Design the repeating sheet for the toothed iron cups of a hybrid stepper rotor.

- Each motor has two cups, 8.5 long, each closed by one slightly different end sheet. 160,000 of the repeating sheet are needed a year.
- The stator has a 34.16 bore with teeth at a 7.2° pitch. The running gap is 0.08 a side.
- The cups are bonded to a shaft of 18 diameter with one flat, 8.5 from the axis.
- A magnet ring, 18.1 bore and 32.5 outside, lies between the cups. They face it back to back, so one cup is turned over.
- The teeth of one cup must stand half a pitch from those of the other, and both cups must come from the same tool.
- The sheets must stay together as a cup before bonding.
- The outside is finished on the shaft.

One die has to make both cups, so the half-pitch offset is built into the sheet. The 50 teeth stand a quarter pitch off the flat in the bore. Turning a cup over moves them a quarter pitch to the other side, which adds up to half a pitch, or 3.6°.

The sheet is 0.5 mm electrical steel, so 17 sheets make the 8.5 cup. Round gaps of 1.3 on the rim form the teeth. The finished outside is 34, ground on the shaft's journals so that the gap runs true. The die cuts the sheet at 34.2, which leaves 0.1 a side for grinding. From a sheet cut at 34, a cup bonded 0.02 off centre would clean up only at 33.96, and the gap would grow from 0.08 to 0.10 a side. The tooth gaps are centred on the finished 34, so grinding brings them to their full width. The end sheet is ground in the same pass, so its designer is asked for the same 34.2.

The bore leaves 0.02 all round for the bond. That also leaves some angular play at the flat, so the flat only brings the cups near their place and a fixture in the tooth gaps sets the angle during curing. Four half-sheared pegs, 2.5 across on a 25.5 circle, press each sheet into the next.

CAD program (CadQuery, mm):

```python
"""Rotor lamination."""

import math
import cadquery as cq

SHEET_T = 0.5
ROTOR_D = 34  # finished, ground on the shaft's journals
GRIND_STOCK = 0.1  # a side
ROTOR_TEETH = 50
TOOTH_GAP_D = 1.3
TOOTH_ANGLE = 360 / ROTOR_TEETH
DIMPLE_D, DIMPLE_H, DIMPLE_GRIP, DIMPLE_CIRCLE = 2.5, 0.25, 0.02, 25.5
CORE_SEAT_D = 18
CORE_FLAT = 8.5
BOND = 0.02


def turned(point, angle):
    x, y = point
    c, s = math.cos(math.radians(angle)), math.sin(math.radians(angle))
    return x * c - y * s, x * s + y * c


ROTOR_DIMPLES = [turned((DIMPLE_CIRCLE / 2, 0), 45 + 90 * k) for k in range(4)]
ROTOR_GAPS = [turned((0, ROTOR_D / 2), (k + 0.25) * TOOTH_ANGLE) for k in range(ROTOR_TEETH)]


def rotor_bore():
    """A round hole with one flat, bonded to the shaft."""
    radius = CORE_SEAT_D / 2 + BOND
    flat = CORE_FLAT + BOND
    half_chord = math.sqrt(radius**2 - flat**2)
    return (
        cq.Workplane("XY")
        .moveTo(-half_chord, flat)
        .threePointArc((0, -radius), (half_chord, flat))
        .close()
        .extrude(SHEET_T)
    )


sheet = (
    cq.Workplane("XY")
    .circle(ROTOR_D / 2 + GRIND_STOCK)
    .extrude(SHEET_T)
    .cut(rotor_bore())
    .pushPoints(ROTOR_GAPS)
    .circle(TOOTH_GAP_D / 2)
    .cutBlind(SHEET_T)
    .pushPoints(ROTOR_DIMPLES)
    .circle(DIMPLE_D / 2)
    .cutBlind(DIMPLE_H)
)

bumps = (
    cq.Workplane("XY", origin=(0, 0, SHEET_T))
    .pushPoints(ROTOR_DIMPLES)
    .circle((DIMPLE_D + DIMPLE_GRIP) / 2)
    .extrude(DIMPLE_H)
)

result = sheet.union(bumps)
```
